This piece is the face round the access opening of a light-tight cabinet. A door closes against it, and a plastic fascia sits on top. 800 a year.

Datum: centreline and the frame's lower edge.
- Cabinet sides: inner faces at x = ±188.5.
- Chamber behind: x = ±158, z = 21 to 373 mm. Its drawer and tray must not catch.
- Door seal: a 10 mm foam band, 331 × 367 mm outside, centred at z = 197.
- Two hinge bodies, 13 × 44 mm, at x = −177, z = 54.5 and 344.5. Each passes through the frame and is screwed to a 3 mm backing plate behind it, 16 × 68 mm. M3 screws 28 mm above and below the hinge's middle hold this plate to the frame. The hinge needs 0.5 mm of adjustment.
- Two door magnets at x = +177, same heights, one M3 screw each.
- Finger recess: from x = 175 outward, z = 92 to 297.
- Fascia: two lugs rest at z = 406, outside x = ±125. Screws at x = ±110, z = 415, 4.2 mm.

The door pulls with about 28 N.

A seal wants one flat, unbroken face, so the frame is a single laser-cut sheet of 1.5 mm DC01 steel without bends. It gets its stiffness from the cabinet it is welded into, and is powder-coated with it.

The opening is 324 × 360 mm with 7 mm corners. That puts its edge 4 mm outside the chamber on every side, so drawer and tray pass freely, and still leaves 3.5 mm of the foam band lapping the steel all round. The strip between opening and finger recess is 13 mm wide. Outside the hinge slots only 4.5 mm remain, backed by the cabinet's side.

Hinge slots of 14 × 45 mm and 4 mm holes for the M3 screws give the door its 0.5 mm each way. The magnets' screws get pressed-in nuts.

The top edge stops at 406 mm as a shelf for the fascia's lugs. Between them a 250 mm wide tab rises to 425 mm and takes the two fascia screws in 5.5 mm holes.

The model, in build123d:

```python
"""Front frame. z = 0 lies 18 mm below its lower edge, so heights here are 18 mm more than in the brief."""

from build123d import *

UP = (0, 0, 1)
FRONT = (0, -1, 0)
BACK = (0, 1, 0)
SIDES = (-1, 1)
CUT = Mode.SUBTRACT
UNDER = (Align.CENTER, Align.CENTER, Align.MAX)
T = 1.5
M3_WIDE, M4_WIDE = 4, 5.5  # where screws meet a weldment or a large moulding
CLINCH_M3 = 4.2
HALF = 190
BOTTOM = 18
KNEE = 424
FRAME_TOP = 443
FRAME_TAB = 250
MOUTH_W, MOUTH_H, MOUTH_Z = 324, 360, 215
RECESS_X = 175
RECESS_Z = (110, 315)
DOOR_TOP = 417
DOOR_Z = (BOTTOM + DOOR_TOP) / 2
FITTING_X, FITTING_Z = 177, (DOOR_Z - 145, DOOR_Z + 145)  # hinges on the left, magnets on the right
HINGE = (13, 44)
PLATE_HOLES = 28
MAGNET_H = 5


def at(point, way=UP, along=None):
    """A seat at that point, whose z looks the given way."""
    return Plane(point, x_dir=along, z_dir=way).location


HINGES = [Pos(-FITTING_X, 0, z) for z in FITTING_Z]
MAGNETS = [at((FITTING_X, -MAGNET_H, z), FRONT) for z in FITTING_Z]
CHIN_SCREWS = [at((s * 110, 2 * T, FRAME_TOP - 10), BACK) for s in SIDES]
PLATE_SCREWS = [h * at((0, 0, s * PLATE_HOLES), FRONT) for h in HINGES for s in SIDES]


def drill(seats, d, depth=8):
    with Locations(*seats):
        Cylinder(d / 2, depth, align=UNDER, mode=CUT)


with BuildPart() as frame:
    with BuildSketch(Plane.XZ):
        with Locations((0, BOTTOM)):
            Rectangle(2 * (HALF - T), KNEE - BOTTOM, align=(Align.CENTER, Align.MIN))
            Rectangle(FRAME_TAB, FRAME_TOP - BOTTOM, align=(Align.CENTER, Align.MIN))  # carries the fascia
        with Locations((0, MOUTH_Z)):
            RectangleRounded(MOUTH_W, MOUTH_H, 7, mode=CUT)
        with Locations((RECESS_X, RECESS_Z[0])):
            Rectangle(HALF - RECESS_X, RECESS_Z[1] - RECESS_Z[0], align=Align.MIN, mode=CUT)
        with Locations([(-FITTING_X, z) for z in FITTING_Z]):
            SlotOverall(HINGE[1] + 1, HINGE[0] + 1, rotation=90, mode=CUT)  # room to set the door
    extrude(amount=-T)
    drill(MAGNETS, CLINCH_M3)
    drill(PLATE_SCREWS, M3_WIDE)
    drill(CHIN_SCREWS, M4_WIDE)

result = frame.part
```
